In a powered stepping trainer a short rod rocks the child's thigh link to and fro. This pin joins the two.

From the thigh's inboard face outward it passes:

- the thigh link, 20 mm thick, with a reamed 15 mm hole;
- a 2 mm shim;
- the 12 mm wide inner ring of the rod's spherical bearing, bore 15 mm.

A hardened washer, 17 mm across with a 6.4 mm hole, and an M6 × 16 screw, set in threadlocker, close the inboard end. Link, shim and ring must be clamped solid, so that only the bearing moves.

The rod pulls and pushes with up to 1,300 N, at the middle of its bearing, up to ten times a minute. It is fitted from the outboard side. 600 a year, no lubrication, no paint.

The stack is 20 + 2 + 12 = 34 mm. I make the shank 33.2 mm long, so the washer bears on the thigh before it meets the pin, and the screw's full pull clamps the joint.

The rod's force acts 8 mm from the thigh's face, counting the shim and half the ring. That bends the pin with 1,300 × 8 = 10.4 N m, or 32 MPa at 15 mm. Strength is no concern, so I choose 303 stainless, which turns well and needs no plating on a fitted diameter.

The shank is 14.96 mm, a sliding fit in link and bearing. The head is 22 mm across and 3 thick, enough to cover the inner ring's face. The far end has a lead-in chamfer of 0.8 mm and an M6 thread 16 mm deep. Turning, tapping and parting take one set-up.

The model, in OpenSCAD:

```openscad
// Rod pin.

$fn = 96;

LINK_Y = 192;
THIGH_T = 20;
PIN_D = 15;
BALL_W = 12;
PIN_COLLAR = 22;
PIN_SHIM = [21, 15.1, 2];
RUN_PLAY = 0.04;
THIGH_IN = LINK_Y - THIGH_T / 2;
THIGH_OUT = LINK_Y + THIGH_T / 2;
HIP_ROD_Y = THIGH_OUT + PIN_SHIM[2] + BALL_W / 2;
END_GAP = 0.8;

// A round piece, through corners [diameter, z] of half its section.
module turned(steps) {
    rotate_extrude()
        polygon([for (step = steps) [step[0] / 2, step[1]]]);
}

CLEVIS_HEAD = 3;
END_THREAD = 6;
END_HOLE = [16, 5, 20];  // the thread's depth, the drill and its depth

// The corners of a blind tapped hole in a round piece's end, from its mouth inward.
function tapped_end(size, hole, end) =
    let (threaded = hole[0], drill = hole[1], drilled = hole[2])
    [
        [size, end],
        [size, end - threaded],
        [drill, end - threaded],
        [drill, end - drilled],
        [0, end - drilled - 0.3 * drill]
    ];

JOURNAL_D = PIN_D - RUN_PLAY;
ROD_PIN_L = HIP_ROD_Y + BALL_W / 2 - THIGH_IN - END_GAP;

// Under its head at z = 0; an end screw clamps the hip rod's bearing to the thigh.
module rod_pin() {
    turned(concat(
        [
            [0, -CLEVIS_HEAD],
            [PIN_COLLAR, -CLEVIS_HEAD],
            [PIN_COLLAR, 0],
            [JOURNAL_D, 0],
            [JOURNAL_D, ROD_PIN_L - 0.8],
            [JOURNAL_D - 1.6, ROD_PIN_L]
        ],
        tapped_end(END_THREAD, END_HOLE, ROD_PIN_L)
    ));
}

rod_pin();
```
